This bracket nods a robot's head, between a servo on the right and a free bearing on the left. Datum: the tilt axis, midway across; y to the rear, z up, head upright.

- Servo horn: face at x 24, with a boss 8 mm across and 2 high, and four M2 threads on a 16 mm circle.
- Bearing: 12 mm outside, 4 wide, with a 13.6 mm flange, at about x -26 on the same axis.
- Head plate: bears at y -53, with M4 screws at x ±10, z 8 and 26, driven from the front.
- A balance spring pulls to the rear with up to 25 N on a 4 mm cross pin at y -42, z 23.
- At each side the bracket passes through a slit from 23.3 to 27.7 mm out.
- Load: a 0.8 kg head, and a 10 N press 138 mm above the axis.
- 60 a year; partly in sight.

Two arms and a face for the head plate make a U, laser-cut from 3 mm 5052 and bent. Its arms lie from 24 to 27 mm out. The right one sits on the horn, and both clear the slits by 0.7 mm on each face.

The press makes 10 x 0.138 = 1.4 N m. The right arm carries it alone, since the left one runs on a free bearing. Near the axis the arm is 22 mm high, with a section modulus of 3 x 22² / 6 = 242 mm³, so the stress is about 6 MPa, and under 10 through the horn's holes. Each M2 screw takes 1,400 / (4 x 8) = 44 N.

Bending shifts holes that were cut flat. So the horn's holes, the bearing's press seat of 11.99 mm and the pin's holes are made after bending, in one jig, and share true axes. The arms taper from 34 mm at the web to a rounded eye. Clinch nuts in the web take the head plate's screws.

CAD program (CadQuery, mm):

```python
"""Tilt bracket."""

from math import asin, atan2, cos, hypot, pi, sin
import cadquery as cq

SIDES = (1, -1)
CLEAR = {2: 2.4, 2.5: 2.9, 3: 3.4, 4: 4.5, 5: 5.5, 6: 6.6, 8: 8.4}  # ISO 273 clearance holes
CLINCH_HOLE = {4: 5.4, 5: 6.4}
BEND_RADIUS = {2: 2, 3: 4}  # inside, by the sheet's thickness
HORN_CIRCLE = 16
HORN_PILOT = 8.1
YOKE_T, YOKE_HALF, YOKE_EYE, YOKE_FACE, YOKE_H = 3, 27, 11, -53, 34
YOKE_FLAT = YOKE_FACE + YOKE_T + BEND_RADIUS[YOKE_T] + 1  # the arms taper from here
YOKE_BOLTS = [(s * 10, z) for z in (8, 26) for s in SIDES]
IDLER_SEAT = 11.99
BALANCE_Z = 23
BALANCE_Y = (-42, 4)
BALANCE_PIN = 4


def bent_block(half, face, radius):
    """A tall block from the face to past the eye, with its two corners at the face rounded."""
    return (
        cq.Workplane("XY", origin=(0, face, 0))
        .box(2 * half, YOKE_EYE + 1 - face, 3 * YOKE_H, centered=(True, False, True))
        .edges("|Z and <Y")
        .fillet(radius)
    )


def make_tilt_bracket():
    """A U: the right arm sits on the horn's boss and is screwed to it, the left one holds the idler bearing; the balance spring's pin crosses both."""
    flat, bend = YOKE_FLAT, BEND_RADIUS[YOKE_T]
    inside = bent_block(YOKE_HALF - YOKE_T, YOKE_FACE + YOKE_T, bend)
    # open the U at the rear
    inside = inside.union(
        cq.Workplane("XY", origin=(0, 0, 0)).box(
            2 * (YOKE_HALF - YOKE_T), YOKE_EYE + 2, 3 * YOKE_H, centered=(True, False, True)
        )
    )
    sheet = bent_block(YOKE_HALF, YOKE_FACE, bend + YOKE_T).cut(inside)

    # the arms' edges are tangent to the eye
    low = -pi / 2 - asin(YOKE_EYE / -flat)
    high = pi / 2 + asin(YOKE_EYE / hypot(flat, YOKE_H)) - atan2(YOKE_H, -flat)
    profile = (
        cq.Workplane("YZ")
        .moveTo(YOKE_EYE * cos(low), YOKE_EYE * sin(low))
        .threePointArc((YOKE_EYE, 0), (YOKE_EYE * cos(high), YOKE_EYE * sin(high)))
        .lineTo(flat, YOKE_H)
        .lineTo(YOKE_FACE - 1, YOKE_H)
        .lineTo(YOKE_FACE - 1, 0)
        .lineTo(flat, 0)
        .close()
        .extrude(YOKE_HALF + 1, both=True)
    )

    front = cq.Workplane("XZ", origin=(0, YOKE_FACE, 0))
    right = cq.Workplane("YZ", origin=(YOKE_HALF, 0, 0))
    left = cq.Workplane("YZ", origin=(-YOKE_HALF, 0, 0))
    return (
        sheet.intersect(profile)
        .cut(front.pushPoints(YOKE_BOLTS).circle(CLINCH_HOLE[4] / 2).extrude(-YOKE_T))
        .cut(right.polarArray(HORN_CIRCLE / 2, 45, 360, 4).circle(CLEAR[2] / 2).extrude(-YOKE_T))
        .cut(right.circle(HORN_PILOT / 2).extrude(-YOKE_T))
        .cut(left.circle(IDLER_SEAT / 2).extrude(YOKE_T))
        .cut(right.moveTo(BALANCE_Y[0], BALANCE_Z).circle(BALANCE_PIN / 2).extrude(-2 * YOKE_HALF))
    )


result = make_tilt_bracket()
```
